First wheel after the motor's pinion in a micro servo, this compound gear turns freely on a fixed 0.8 mm steel pin. Heights are in mm from its underside.
- Driven by a nylon pinion: 9 teeth, module 0.2, shift +0.4, 2.3 over the tips, 4.0 away. Its teeth span 0.9 to 2.4; below them is a hub 2.8 across.
- Drives a wheel on the opposite side: 40 teeth, module 0.2, shift -0.35, 8.3 over the tips, 5.0 away, from -0.15 to 0.55. On it, up to 1.85, stands its own pinion, 3.3 across, which must clear this gear's wheel.
- Pressure angle 25° for both.
- The seat below is at -0.05, in a well 2.8 across and 0.25 deep; a boss above is at 1.75.
- Load at stall: 0.8 mN m at the driving pinion, 2.4 mN m on this gear. Speed: 5,400 rpm.
- Light grease; 200,000 a year.

The wheel I drive lies low and the pinion that drives me lies high, so this gear has its own pinion at the bottom and its wheel on top. The 31-tooth wheel is 0.65 thick and starts at 1.05, which carries it 0.15 over the motor pinion's hub.

The lower pinion has ten teeth and is 1.05 high, with 0.55 in mesh. At stall it passes 2.6 N, or 24 MPa over face and module. The tooth's form raises that to as much as 66 MPa in the root fillets, and acetal yields at 70, so it bears a stall with only 6% to spare. Acetal also slides well on a steel pin, so the bore needs no bush. It is 0.84, for 0.04 of play.

Both sets of teeth and the bore are moulded in one half of the tool, so they run true to each other. The gate is in the bore's mouth on the wheel's side, where a 0.3 countersink keeps its mark off the running face. At the pinion's end there is room for only a 0.2 lead-in.

The model, in build123d:

```python
"""First gear."""

from collections import namedtuple
from math import acos, cos, degrees, hypot, pi, radians, sin, tan
from build123d import *

RUN = 0.04
ENTRY, FUNNEL_H = 0.3, 0.2  # lead-ins of the bore: ENTRY wide and deep on the wheel's side, FUNNEL_H deep at the pinion's end
LEAD_IN = 0.2
Stage = namedtuple("Stage", "module pinion wheel centres heading shift pinion_d wheel_d")  # heading: from pinion to wheel; shift: the pinion's; d: over the tips
STAGES = [
    Stage(0.2, 9, 31, 4, 180, 0.4, 2.3, 6.5),
    Stage(0.2, 10, 40, 5, 180, 0.35, 2.5, 8.3),
    Stage(0.25, 11, 31, 5.2, 180, 0.1, 3.3, 8.05),
    Stage(0.35, 9, 21, 5.2, 0, 0.05, 3.9, 7.8),
    Stage(0.4, 8, 18, 5.2, 180, 0.15, 4.1, 7.8),
]
PRESSURE_ANGLE, BACKLASH, ROOT_GAP = 25, 0.04, 0.2  # gap and shift are in modules
SHORT_PIN_D = 0.8
Gear = namedtuple("Gear", "stage z wheel_h pinion_h shaft_d")  # stage: the one that drives its wheel; z: its underside
GEAR_1 = Gear(0, 10.55, 0.65, 1.05, SHORT_PIN_D)
UP = (Align.CENTER, Align.CENTER, Align.MIN)


def polar(r, angle):
    return r * cos(radians(angle)), r * sin(radians(angle))


def involute(angle):
    return tan(angle) - angle


def flank_foot(base_r, root_r, gap_half):
    """The radius at which one full round through the root meets both flanks of a gap without a corner; the base circle at the least."""
    angles = (radians(k / 20) for k in range(1200))
    angle = next(a for a in angles if base_r * (1 / cos(a) - involute(a) - gap_half) >= root_r)
    return base_r * hypot(1, max(angle - gap_half, 0))


def teeth_outline(stage, teeth, shift, tip_d, mate_d, first, z):
    """Involute teeth with round roots at level z; the first tooth points at the angle first."""
    alpha, pitch_r, gap = radians(PRESSURE_ANGLE), stage.module * teeth / 2, ROOT_GAP * stage.module
    base_r, tip_r, root_r = pitch_r * cos(alpha), tip_d / 2, stage.centres - mate_d / 2 - gap
    thickness = stage.module * (pi / 2 + 2 * shift * tan(alpha)) - BACKLASH / 2
    base_half = thickness / (2 * pitch_r) + involute(alpha)
    foot_r = flank_foot(base_r, root_r, pi / teeth - base_half)
    radii = [foot_r + (tip_r - foot_r) * k for k in (0, 0.4, 1)]
    half = [degrees(base_half - involute(acos(base_r / r))) for r in radii]
    step = 360 / teeth
    with BuildSketch(Plane.XY.offset(z)) as outline:
        with BuildLine():
            for k in range(teeth):
                at = first + k * step
                rising = [polar(r, at - h) for r, h in zip(radii, half)]
                falling = [polar(r, at + h) for r, h in zip(radii, half)]
                ThreePointArc(*rising)
                ThreePointArc(rising[-1], polar(tip_r, at), falling[-1])
                ThreePointArc(*falling)
                ThreePointArc(falling[0], polar(root_r, at + step / 2), polar(foot_r, at + step - half[0]))
        make_face()
    return outline.sketch


def pinion_outline(stage, z):
    """A tooth lies on the line of centres."""
    return teeth_outline(stage, stage.pinion, stage.shift, stage.pinion_d, stage.wheel_d, stage.heading, z)


def wheel_outline(stage, z):
    """A gap lies on the line of centres; the wheel's shift makes up the centre distance."""
    alpha, teeth = radians(PRESSURE_ANGLE), stage.pinion + stage.wheel
    working = acos(stage.module * teeth * cos(alpha) / (2 * stage.centres))
    shift = (involute(working) - involute(alpha)) * teeth / (2 * tan(alpha)) - stage.shift
    return teeth_outline(stage, stage.wheel, shift, stage.wheel_d, stage.pinion_d, stage.heading + 180 + 180 / stage.wheel, z)


def funnel(bore_d, x, z, way, width=ENTRY):
    """The lead-in of a bore whose mouth lies at z and which runs up (way 1) or down (way -1) from there."""
    with BuildPart() as cone:
        with Locations(Plane((x, 0, z), z_dir=(0, 0, way))):
            Cone(bore_d / 2 + width, bore_d / 2, FUNNEL_H, align=UP)
    return cone.part


def pinion_teeth(stage, z, height, way=1):
    """Teeth that rise (way 1) or hang (way -1) from z, their free ends chamfered to slide into mesh."""
    end_r = stage.pinion_d / 2 - stage.module
    with BuildPart() as teeth:
        extrude(pinion_outline(stage, z), height, dir=(0, 0, way))
        with Locations(Plane((0, 0, z), z_dir=(0, 0, way))):
            Cone(end_r + 2 * height, end_r, height, align=UP, mode=Mode.INTERSECT)
    return teeth.part


gear = GEAR_1
pinion_below = True

height, bore_d = gear.wheel_h + gear.pinion_h, gear.shaft_d + RUN
face_z, way = (height, -1) if pinion_below else (0, 1)
with BuildPart() as part:
    extrude(wheel_outline(STAGES[gear.stage], face_z), gear.wheel_h, dir=(0, 0, way))
    add(pinion_teeth(STAGES[gear.stage + 1], face_z + way * gear.wheel_h, gear.pinion_h, way))
    with Locations(Plane((0, 0, face_z), z_dir=(0, 0, -way))):
        CounterSinkHole(bore_d / 2, bore_d / 2 + ENTRY, height, 90)
    if pinion_below:
        add(funnel(bore_d, 0, 0, 1, LEAD_IN), mode=Mode.SUBTRACT)

result = part.part
```
